This housing carries a welding table's spindle and is the beam between its two tilt trunnions. Datum: where spindle and tilt axes cross; z runs toward the table, whose back is at z 74.

- Spindle bearing, 85 × 19, from z 31, under a cap.
- Gear, 144 mm across, z −13 to 5.
- Pinion bearing, 37 × 7, from z 7, 88 mm above the spindle.
- Trunnions, 74 mm with 25 mm spigots, seated 103 mm to each side.
- Rear cover, carrying the other bearings and a gearmotor 106 mm above the spindle. Four M6 screws hold the gearmotor's adapter plate through the cover to this housing, 74 mm apart in height and 112 mm across, centred on the motor. Keep the motor forward; it nearly meets the bench when tilted.
- Current collector: seat 52 × 72 at z 19.5, 118 mm out, 26° from upright. Cable saddle at z 32.2, 139 mm up.
- Grease nipple in front.

Loads: 3.4 kN on the spindle bearing, 260 N m through one trunnion. Grease inside, spatter outside. Nothing beyond 106 mm sideways. 300 yearly.

Bosses, pads and a deep pocket in one stiff piece suit a sand casting in iron at 300 a year. Walls are 8 mm, with 1.5° of draft inside, 1° outside and 3 mm radii. Bores, pads and joint are machined.

The trunnion pads are 25 mm thick. Their blind M8 holes end about 4 mm short of the inside, so grease stays in, and the gear still has 5 mm to the wall.

The bearing boss is 112 mm across: 13.5 mm of iron round the ring, with room for four M5 cap screws. A 76 mm shoulder backs the bearing.

The joint has two levels, z −30 round the spindle and −17 behind the pinion. The low level gives the gear and rear bearing depth; the high one brings the motor 13 mm forward. Both levels are ground in one holding to within 0.008 mm, so the cover bears on both and its screws do not bend it.

The pinion's pocket leaves 0.3 mm behind its bearing, so that ring floats.

The model, in build123d:

```python
"""Gearbox body."""

from math import cos, radians, sin, tan
from build123d import *

PITCH = {3: 0.5, 4: 0.7, 5: 0.8, 6: 1, 8: 1.25, 10: 1.5, 18: 2.5}
DOWEL = 6
DOWEL_L = 12
DOWEL_GRIP = 0.015
DOWEL_TIGHT = DOWEL - DOWEL_GRIP
END_PLAY = 0.3
TRUNNION_SPIGOT = 25
TRUNNION_SPIGOT_L = 4
TRUNNION_SCREWS = [(x, z) for x in (-9, 9) for z in (-26, 26)]
TRUNNION_DOWEL = (20, 19)
CASE_LOW, CASE_HIGH, CASE_HALF, CASE_R_HIGH, CASE_R_LOW, CASE_WALL = -101, 162, 102, 14, 8, 8
CASE_FRONT = 18
JOINT_THIN = -17
JOINT_DEEP = -30
JOINT_STEP = 50
COVER_T = 6
DRAFT, WALL_DRAFT, CAST_R, CAST_STOCK, CASE_EDGE_R, SPOT_FACE = 1.5, 1, 3, 2.5, 2, (14, 1.5)
CASE_PARTING = CASE_FRONT - CASE_EDGE_R
PAD_Y, PAD_HALF, PAD_INSIDE, PAD_TAP, PAD_DOWEL = 103, 36, 78, 17, 9.5  # trunnion pads
SCREW_Y, HIGH_SCREW_X, MID_SCREW_X, LOW_SCREW_X, CASE_TAP = 92, 152, 44, -91, 13
CASE_DOWELS = [(-20, -86), (20, 86)]
FRONT_BOSS_D, FRONT_BOSS_TOP, CAP_SCREW_R, BOSS_TAP = 112, 52, 49.5, 10
FRONT_BEARING, FRONT_BEARING_Z, FRONT_SHOULDER = (45, 85, 19), 31, 76  # 6209
MOTOR_X = 106
ADAPTER_SCREWS = (74, 112)
POST_D = 16
MODULE = 2
GEAR_TEETH = 70
PINION_TEETH = 18
PINION_X = MODULE * (GEAR_TEETH + PINION_TEETH) / 2
PINION_BEARING, PINION_BEARING_Z = (25, 37, 7), (JOINT_THIN - COVER_T, 7)  # two 6805 take the teeth's side load off the gearhead
PINION_BOSS_D = 47
PINION_BOSS_H = 2
PINION_RELIEF = (33, 0.5)
NIPPLE_AT = (62, -89)
BRUSH_TURN = 26
BRUSH_PAD_Z, BRUSH_PAD_R, BRUSH_PAD = CASE_FRONT + 1.5, 118, (52, 72)
INSULATOR_T = 12.7
INSULATOR_SCREWS = [(128, -24), (128, 24)]
HOLDER_Z = BRUSH_PAD_Z + INSULATOR_T
TERMINAL_R = 99
TERMINAL_TURN = -70
SADDLE_FROM_TERMINAL, SADDLE_HOLES, SADDLE_SEAT, SADDLE_TAP = 70, [(0, -14), (0, 14)], (44, 16), 12
UP, DOWN = (Align.CENTER, Align.CENTER, Align.MIN), (Align.CENTER, Align.CENTER, Align.MAX)


def half_section(*corners):
    """The half section of a round piece about Z. A corner is (diameter, z) or (diameter, z, chamfer)."""
    with BuildSketch() as flat:
        Polygon(*[(corner[0] / 2, corner[1]) for corner in corners], align=None)
        for d, z, *size in corners:
            if size:
                chamfer(flat.vertices().sort_by_distance((d / 2, z, 0))[0], size[0])
    return Plane.XZ * flat.sketch


def drill_point(d):
    return d / 2 / tan(radians(59))


def tap_drill(d):
    return round(d - PITCH[d] + 0.01, 1)


def drill_depth(d, depth):
    """How deep a blind hole is drilled for a thread of that depth."""
    return depth + 2 * PITCH[d]


def tapped_hole(d, depth):
    """A blind thread from z = 0 down, with its drilled end."""
    core, end = tap_drill(d), drill_depth(d, depth)
    with BuildPart() as hole:
        revolve(half_section((0, 0), (d, 0), (d, -depth), (core, -depth), (core, -end), (0, -end - drill_point(core))), Axis.Z)
    return hole.part


def dowel_hole(depth):
    """A blind hole from z = 0 down, reamed tight."""
    with BuildPart() as hole:
        Cylinder(DOWEL_TIGHT / 2, depth, align=DOWN)
        Cylinder(DOWEL / 2 - 0.1, depth + 0.7, align=DOWN)
    return hole.part


def circle_of(radius, count, start=0):
    return [(radius * cos(radians(start + 360 * k / count)), radius * sin(radians(start + 360 * k / count))) for k in range(count)]


def corners_of(size, centre=(0, 0)):
    return [(centre[0] + a * size[0] / 2, centre[1] + b * size[1] / 2) for a in (-1, 1) for b in (-1, 1)]


def turned_by(points, angle):
    c, s = cos(radians(angle)), sin(radians(angle))
    return [(x * c - y * s, x * s + y * c) for x, y in points]


HIGH_SCREWS, MID_SCREWS, LOW_SCREWS = ([(x, -SCREW_Y), (x, SCREW_Y)] for x in (HIGH_SCREW_X, MID_SCREW_X, LOW_SCREW_X))
ADAPTER_HOLES = corners_of(ADAPTER_SCREWS, (MOTOR_X, 0))
CAP_SCREWS = circle_of(CAP_SCREW_R, 4, 45)
INSULATOR_HOLES = turned_by(INSULATOR_SCREWS, BRUSH_TURN)
TERMINAL_WAY = Pos(TERMINAL_R, 0) * Rot(0, 0, TERMINAL_TURN)
SADDLE_WAY = Rot(0, 0, BRUSH_TURN) * TERMINAL_WAY * Pos(SADDLE_FROM_TERMINAL, 0)
SADDLE_SCREWS = [tuple((SADDLE_WAY * Pos(x, y)).position)[:2] for x, y in SADDLE_HOLES]


def case_block(rear):
    """The outside of body and cover, with its draft from the body's parting."""
    with BuildSketch(Plane.XY.offset(CASE_PARTING)) as outline:
        with Locations(((CASE_LOW + CASE_HIGH) / 2, 0)):
            Rectangle(CASE_HIGH - CASE_LOW, 2 * CASE_HALF)
        fillet(outline.vertices().group_by(Axis.X)[-1], CASE_R_HIGH)
        fillet(outline.vertices().group_by(Axis.X)[0], CASE_R_LOW)
    with BuildPart() as part:
        extrude(outline.sketch, CASE_PARTING - rear, dir=(0, 0, -1))
        draft(part.faces().sort_by(Axis.Z)[1:-1], Plane.XY.offset(CASE_PARTING), -WALL_DRAFT)
        extrude(outline.sketch, CASE_EDGE_R, dir=(0, 0, 1))
        fillet(part.edges().group_by(Axis.Z)[-1], CASE_EDGE_R - 0.1)
    return part.part


def case_room(less=0):
    """The room in the gearbox, at its joint."""
    side, low, high = CASE_HALF - CASE_WALL, CASE_LOW + CASE_WALL, CASE_HIGH - CASE_WALL
    boss, post = SCREW_Y - 9, ADAPTER_SCREWS[1] / 2
    post_x = MOTOR_X + ADAPTER_SCREWS[0] / 2 - POST_D / 2
    half = [(low, boss), (LOW_SCREW_X + 10, boss), (LOW_SCREW_X + 10, side), (-PAD_HALF - 2, side), (-PAD_HALF - 2, PAD_INSIDE), (JOINT_STEP + 7, PAD_INSIDE),
            (JOINT_STEP + 7, side), (post_x, side), (post_x, post - POST_D / 2), (high, post - POST_D / 2)]
    with BuildSketch() as room:
        Polygon(*[(x, -y) for x, y in half], *reversed(half), align=None)
        fillet(room.vertices(), 5)
        if less:
            offset(amount=-less)
    return room.sketch


def stepped(thin, deep, step, lean=0):
    """All that lies behind a stepped joint."""
    with BuildPart() as part:
        with BuildSketch(Plane.XZ) as side:
            Polygon((-200, -200), (200, -200), (200, thin), (step + lean, thin), (step, deep), (-200, deep), align=None)
            if lean:  # as cast
                fillet(side.vertices().filter_by_position(Axis.X, -199, 199), CASE_EDGE_R)
        extrude(amount=200, both=True)
    return part.part


def gearbox_casting(stock=0):
    """The body with stock on the faces that are machined."""
    floor, start = CASE_FRONT - CASE_WALL, JOINT_DEEP - stock
    slope = tan(radians(DRAFT))
    with BuildPart() as part:
        add(case_block(start))
        with BuildPart(mode=Mode.SUBTRACT) as room:
            loft([Pos(0, 0, start) * case_room(), Pos(0, 0, floor) * case_room(slope * (floor - start))], ruled=True)
            fillet(room.edges().group_by(Axis.Z)[-1], CAST_R)
        with Locations(*[(x, y, floor) for x, y in ADAPTER_HOLES if x < MOTOR_X]):  # posts for the adapter's screws
            Cone(POST_D / 2, POST_D / 2 + slope * (floor - start), floor - start, align=DOWN)
        fillet(part.edges().filter_by(GeomType.CIRCLE).filter_by(lambda e: e.is_closed and e.radius > POST_D / 2 + 0.1), CAST_R)
        with Locations((PINION_X, 0, floor)):  # round the pinion's bearing
            Cone(PINION_BOSS_D / 2, PINION_BOSS_D / 2 + PINION_BOSS_H, PINION_BOSS_H, align=DOWN)
        fillet(part.edges().filter_by(GeomType.CIRCLE).filter_by(lambda e: e.is_closed and e.radius > PINION_BOSS_D / 2 + 0.1), CAST_R)
        top = FRONT_BOSS_TOP + stock
        with Locations((0, 0, CASE_FRONT)):
            Cone(FRONT_BOSS_D / 2 + slope * (top - CASE_FRONT), FRONT_BOSS_D / 2, top - CASE_FRONT, align=UP)
        fillet(part.edges().filter_by(GeomType.CIRCLE).filter_by(lambda e: e.radius > FRONT_BOSS_D / 2 + 0.1), CAST_R)
        with BuildSketch(Plane.XY.offset(CASE_FRONT)):  # the seat of the brush gear
            with Locations(Rotation(0, 0, BRUSH_TURN)):
                with Locations((BRUSH_PAD_R, 0)):
                    RectangleRounded(*BRUSH_PAD, 8)
        extrude(amount=BRUSH_PAD_Z - CASE_FRONT + CAST_STOCK, taper=5)
        fillet(part.edges(Select.LAST).group_by(Axis.Z)[0], CASE_EDGE_R)
        if not stock:
            with Locations((*turned_by([(BRUSH_PAD_R, 0)], BRUSH_TURN)[0], BRUSH_PAD_Z)):
                Box(BRUSH_PAD[0] + 10, BRUSH_PAD[1] + 10, CAST_STOCK + 1, rotation=(0, 0, BRUSH_TURN), align=UP, mode=Mode.SUBTRACT)
        with BuildSketch(Plane.XY.offset(CASE_FRONT)):  # the seat of the welding return's saddle
            with Locations(SADDLE_WAY):
                SlotOverall(*SADDLE_SEAT, rotation=90)
        extrude(amount=HOLDER_Z - CASE_FRONT + stock, taper=2 * DRAFT)
        fillet(part.edges(Select.LAST).group_by(Axis.Z)[0], CASE_EDGE_R)
        for side in (-1, 1):  # trunnion pads
            with BuildSketch(Plane.XY.offset(CASE_PARTING)) as pad:
                with Locations(Location((0, side * (PAD_Y + CAST_STOCK - 4)), 90 - 90 * side)):
                    Trapezoid(2 * (PAD_HALF + 8), 8, 40)
            extrude(pad.sketch, CASE_PARTING - start, dir=(0, 0, -1), taper=WALL_DRAFT)
            extrude(pad.sketch, CASE_EDGE_R, dir=(0, 0, 1))
        if not stock:
            Box(4 * CASE_HIGH, 2 * PAD_Y, 4 * FRONT_BOSS_TOP, mode=Mode.INTERSECT)
        add(stepped(JOINT_THIN - stock, start, JOINT_STEP + stock, stock / 4), mode=Mode.SUBTRACT)
    return part.part


def on_pad(side, rear, up):
    return Location((up, side * PAD_Y, -rear), (-90 * side, 0, 0))


PINION_BOSS_Z, PINION_SEAT_Z = CASE_FRONT - CASE_WALL - PINION_BOSS_H, PINION_BEARING_Z[1] + PINION_BEARING[2] + END_PLAY

_, bearing, _ = FRONT_BEARING
with BuildPart() as part:
    add(gearbox_casting())
    revolve(half_section((0, 0), (FRONT_SHOULDER, 0), (FRONT_SHOULDER, FRONT_BEARING_Z), (bearing, FRONT_BEARING_Z), (bearing, FRONT_BOSS_TOP - 1),
                         (bearing + 2, FRONT_BOSS_TOP), (0, FRONT_BOSS_TOP)), Axis.Z, mode=Mode.SUBTRACT)
    with Locations(*[(x, y, FRONT_BOSS_TOP) for x, y in CAP_SCREWS]):
        add(tapped_hole(5, BOSS_TAP), mode=Mode.SUBTRACT)
    seat, (relief, deeper) = PINION_BEARING[1], PINION_RELIEF
    pocket = half_section((0, PINION_BOSS_Z), (seat + 1, PINION_BOSS_Z), (seat, PINION_BOSS_Z + 0.5), (seat, PINION_SEAT_Z), (relief, PINION_SEAT_Z),
                          (relief, PINION_SEAT_Z + deeper), (0, PINION_SEAT_Z + deeper))
    revolve(Pos(PINION_X, 0) * pocket, Axis((PINION_X, 0, 0), (0, 0, 1)), mode=Mode.SUBTRACT)
    with Locations(*[(x, y, CASE_FRONT) for x, y in INSULATOR_HOLES]):
        Hole(6 / 2, CASE_WALL + 0.1)
    with Locations(*[(x, y, HOLDER_Z) for x, y in SADDLE_SCREWS]):
        add(tapped_hole(5, SADDLE_TAP), mode=Mode.SUBTRACT)
    with Locations((*NIPPLE_AT, CASE_FRONT)):
        CounterBoreHole(6 / 2, SPOT_FACE[0] / 2, SPOT_FACE[1], CASE_WALL + CAST_R)
    with Locations(*HIGH_SCREWS, *LOW_SCREWS):  # drilled through, they also hold the casting on the mill
        Hole(tap_drill(6) / 2)
    for z, places, hole in ((JOINT_THIN, HIGH_SCREWS, tapped_hole(6, CASE_TAP)), (JOINT_THIN, ADAPTER_HOLES, tapped_hole(6, CASE_TAP)),
                            (JOINT_DEEP, MID_SCREWS + LOW_SCREWS, tapped_hole(6, CASE_TAP)), (JOINT_DEEP, CASE_DOWELS, dowel_hole(DOWEL_L - COVER_T + 0.5))):
        with Locations(*[Location((x, y, z), (180, 0, 0)) for x, y in places]):
            add(hole, mode=Mode.SUBTRACT)
    for side in (-1, 1):
        recess = half_section((0, 0), (TRUNNION_SPIGOT + 1, 0), (TRUNNION_SPIGOT, -0.5), (TRUNNION_SPIGOT, -TRUNNION_SPIGOT_L - 1), (0, -TRUNNION_SPIGOT_L - 1))
        revolve(on_pad(side, 0, 0) * recess, Axis.Y, mode=Mode.SUBTRACT)
        with Locations(*[on_pad(side, *place) for place in TRUNNION_SCREWS]):
            add(tapped_hole(8, PAD_TAP), mode=Mode.SUBTRACT)
        with Locations(on_pad(side, *TRUNNION_DOWEL)):
            add(dowel_hole(PAD_DOWEL), mode=Mode.SUBTRACT)

result = part.part
```
